- Closes the opening between a robot's wrist motors and the joint that swings in front of them.
- Datum: centre of the opening, on the flat wall round it; x across, y up.
- Opening: 78 mm wide and 70 high, with 22 mm corner radii.
- Wall: M4 threads at (±37, ±36).
- Two cheeks stand at right angles to the wall, 86 mm apart, one on each side.
- The swinging joint passes 6 mm in front of the wall. Screw heads must stay clear of it too.
- Welding spatter and dust in front; wires and motors behind.
- No load. 300 a year. It is taken off to reach the wiring.

Depth is what is scarce here. A 2 mm plate with button-head screws, 2.2 mm high, stands 4.2 mm off the wall and leaves almost 2 mm to the swinging joint. Cap screws, with 4 mm heads, would touch it.

The plate is 85 mm wide, so it drops between the cheeks with 0.5 mm to spare on each side. It is 84 mm high and overlaps the opening by 7 mm above and below, and by 3.5 mm at the sides. The opening's large corner radii leave metal for the four screws, so the plate's 4.5 mm holes sit close to its corners.

Aluminium 5052 doesn't rust, and it adds little weight at the end of the arm. The plate is laser-cut flat and needs no bend.

CAD program (OpenSCAD, mm):

```openscad
// Throat cover.

$fn = 96;

eps = 1;  // how far the drills overshoot each face
clear_m4 = 4.5;  // clearance hole of an M4 screw
sheet = 2;

throat_cover = [86, 84];
throat_screws = corners(37, 36);
corner_radius = 5;


function corners(x, y) = [[x, y], [-x, y], [-x, -y], [x, -y]];


module rounded(width, height, radius) {
    offset(r = radius)
        square([width - 2 * radius, height - 2 * radius], center = true);
}


module cover_holes(points, thickness) {
    for (p = points)
        translate([p[0], p[1], -eps])
            cylinder(d = clear_m4, h = thickness + 2 * eps);
}


difference() {
    linear_extrude(sheet)
        rounded(throat_cover[0] - 1, throat_cover[1], corner_radius);
    cover_holes(throat_screws, sheet);
}
```
